- Job: drives one rear wheel of a 1/16 scale buggy and carries it in the hub.
- Datum: centre of the drive shaft's ball, z outward.
- Drive shaft: 4.4 mm ball with a 1.5 mm cross pin, 6 mm long. It tilts as the suspension moves and enters from inboard.
- Hub: two ball bearings, 4 × 7 × 2.5 mm, at z = 5.3 to 7.8 and 14.5 to 17.0.
- Wheel drive: an 8 mm hexagon with a 4.15 mm bore, turned by a 1.5 × 7 mm pin at z = 18.6.
- Wheel: seats at z = 23, web 1.5 mm thick with a 3.2 mm bore, held by an M3 lock nut 4 mm high.
- Loads: 96 Nmm of torque; 30 N upward in the tyre's middle plane, z = 14.25.
- Wet grass and grit.
- Yearly need: 40,000.

One piece has to be a cup at one end and a thin threaded shaft at the other. Cold heading forms that from 42CrMo4 with little waste. Slotting, threading and cross-drilling follow, then hardening to 40 HRC for the sliding pin, and grinding of the bearing length to 3.98 mm.

The cup is 6.6 mm outside and 4.5 mm inside, which leaves the ball 0.1 mm of play. Its 1.6 mm slots let the pin slide and tilt. A 5 mm shoulder touches only the bearing's inner ring.

The 4 mm part stops at z = 22.8, 0.2 mm short of the wheel seat, so the nut clamps the wheel on the hexagon and not on the axle's step.

The root of the M3 thread is the thinnest section, at about 2.39 mm. If it took the whole wheel moment, 30 × 8.75 = 263 Nmm would give about 200 MPa, which is low for this steel. The tip ends 0.8 mm beyond the nut.

The part in CadQuery (millimetres):

```python
"""Rear axle."""

import cadquery as cq

HUB = cq.Vector(0, 58, 0)
HUB_SEATS = (5.3, 14.5)
JOURNAL = 3.98
PIN_D = 1.5
SLOT = 1.6
SLOT_END = 1.7
RUN_OUT = 1.1
CUP_D = 6.6
CUP_BORE = 4.5
CUP_LIP = 3
CUP_FLOOR = 2.4
WHEEL_SEAT = 81
AXLE_TIP = 6.3
DRIVE_PIN = 18.6
PITCH = {2: 0.4, 2.5: 0.45, 3: 0.5, 7: 0.5, 9: 0.5}


def tip_thread(d, start, end):
    """The profile of a threaded tip, with its run-out or relief and its chamfer."""
    root = d / 2 - 0.325 * PITCH[d]
    return [(root, start), (root, start + RUN_OUT), (d / 2, start + RUN_OUT), (d / 2, end - 0.25), (d / 2 - 0.25, end), (0, end)]


def drive_cup(toward):
    """The slotted cup round a dogbone's ball at the origin, open toward +z or -z."""
    lip = cq.Workplane("XY", origin=(0, 0, toward * CUP_LIP))
    bore = lip.circle(CUP_BORE / 2).extrude(-toward * (CUP_LIP + CUP_FLOOR))
    slot = lip.rect(10, SLOT).extrude(-toward * (CUP_LIP + SLOT_END))
    return bore.union(slot)


REAR_SEAT = WHEEL_SEAT - HUB.y
REAR_AXLE = [(0, -CUP_LIP), (CUP_D / 2, -CUP_LIP), (CUP_D / 2, HUB_SEATS[0] - 0.4), (2.5, HUB_SEATS[0] - 0.4), (2.5, HUB_SEATS[0]), (JOURNAL / 2, HUB_SEATS[0]),
             (JOURNAL / 2, REAR_SEAT - 0.2), *tip_thread(3, REAR_SEAT - 0.2, REAR_SEAT + AXLE_TIP)]

pin_hole = cq.Workplane("YZ", origin=(0, 0, DRIVE_PIN)).circle((PIN_D + 0.05) / 2).extrude(3, both=True)

result = (
    cq.Workplane("XZ")
    .polyline(REAR_AXLE)
    .close()
    .revolve(360, (0, 0, 0), (0, 1, 0))
    .cut(drive_cup(-1))
    .cut(pin_hole)
)
```
